A 125 kg practice payload hangs under an underwater vehicle by one lug, which two hooks grip from front and rear. Heights are from the top of the steel saddle that the lug stands on.

- Saddle: stainless 316, flat on top, 20 mm along the vehicle and 30 mm across.
- Closed hooks: 12 mm thick toes with flat tops at 22 mm, whose tips are 7.5 mm from the middle and have their upper edges rounded by 1 mm. Above the toes the hooks leave 40 mm between them.
- Guide plates on both sides leave 12.4 mm across the vehicle.
- A cross pin above: its underside is at 68 mm.
- On deck an 8 mm locking pin passes across at 39 mm.
- Load: three times the payload's weight, 3.7 kN, straight down.
- The payload is jacked up into the latch, so the lug must find its way in. Sea water; 12 a year.

The hooks need a shoulder on each side, so the lug is a flat T, cut by laser from 8 mm stainless 316 and welded to the saddle of the same steel. 8 mm leaves 2.2 mm to each guide plate.

The stem is 12 mm wide, 1.5 mm clear of each toe. It carries 3,700 / (12 × 8) = 39 MPa. At the bottom it widens to the saddle's 20 mm, for a longer weld.

The head is 32 mm wide, with its shoulders 22 mm up, so it overlaps each toe by 8.5 mm. The head's lower corners are rounded by 1 mm, like the toes' tips, so 6.5 mm of that bears. Above the shoulders it narrows to a rounded top, which leads it in as the payload rises. The top is at 50 mm, 18 mm below the cross pin.

A 9 mm hole at 39 mm takes the locking pin with 0.5 mm of room all round, so the hooks carry the weight and the pin only secures it.

The part in build123d (millimetres):

```python
"""Payload lug, drawn flat: x runs along the vehicle and y up, with the saddle's top at y = 366."""

from build123d import *

UP = (0, 0, 1)
DRILL_POINT = 0.3  # 118 degrees, times the diameter
PAYLOAD_R = 175
LATCH_X = 1010
BAND_T = 3
BLOCK_T = 20
LUG_SADDLE_H = 10
PAYLOAD_Z = PAYLOAD_R + BAND_T
LUG_T, LUG_STEM, LUG_HEAD, LUG_Z = 8, 6, 16, 388
DECK_PIN = (LATCH_X, LUG_Z + 17)
DECK_PIN_D = 8


def facing(at, way, x_dir=None):
    return Location(Plane(origin=at, x_dir=x_dir, z_dir=way))


def drill(bores):
    tools = []
    for b in bores:
        r = (b.ream or b.d) / 2
        mouth = b.tap / 2 or r
        wall = [(b.sink / 2 + 0.5, -0.5), (mouth, b.sink / 2 - mouth)] if b.sink else [(mouth, -0.5)]
        wall += [(mouth, b.tap_depth), (r, b.tap_depth)] if b.tap else []
        floor = [(r, b.depth), *([(b.d / 2, b.depth)] if b.ream else []), (0, b.depth + (0 if b.flat else DRILL_POINT * b.d))]
        half = Face(Wire.make_polygon([(u, 0, w) for u, w in [(0, -0.5), *wall, *floor]]))
        tools.append(Solid.revolve(half, 360, Axis.Z).moved(facing(b.at, b.along)))
    add(tools, mode=Mode.SUBTRACT)


def outline(points, plane=Plane.XY):
    """A polygon; a third number chamfers that corner, or rounds it if negative."""
    with BuildSketch(plane) as sketch:
        corners = [p[:2] for p in points]
        area = sum(a[0] * b[1] - a[1] * b[0] for a, b in zip(corners, corners[1:] + corners[:1]))
        Polygon(*(corners if area > 0 else corners[::-1]), align=None)
        for u, v, size in (p for p in points if len(p) > 2):
            corner = sketch.vertices().sort_by_distance((u, v))[0]
            chamfer(corner, size) if size > 0 else fillet(corner, -size)
    return sketch.sketch


def lug_outline():
    foot = 2 * PAYLOAD_Z + LUG_SADDLE_H
    half = [(BLOCK_T / 2, foot), (BLOCK_T / 2, foot + 2), (LUG_STEM, foot + 7, -6), (LUG_STEM, LUG_Z, -1), (LUG_HEAD, LUG_Z, -1), (LUG_HEAD, LUG_Z + 6, -2), (10, DECK_PIN[1] + 11, -8)]
    with BuildSketch() as lug:
        add(outline(half + [(-x, *rest) for x, *rest in half[::-1]]))
        with Locations((0, DECK_PIN[1])):
            Circle(DECK_PIN_D / 2 + 0.5, mode=Mode.SUBTRACT)
    return lug.sketch


sketch = lug_outline()
thickness = LUG_T
bores = ()

with BuildPart() as piece:
    extrude(sketch, thickness, dir=UP)
    if bores:
        drill(bores)

result = piece.part
```
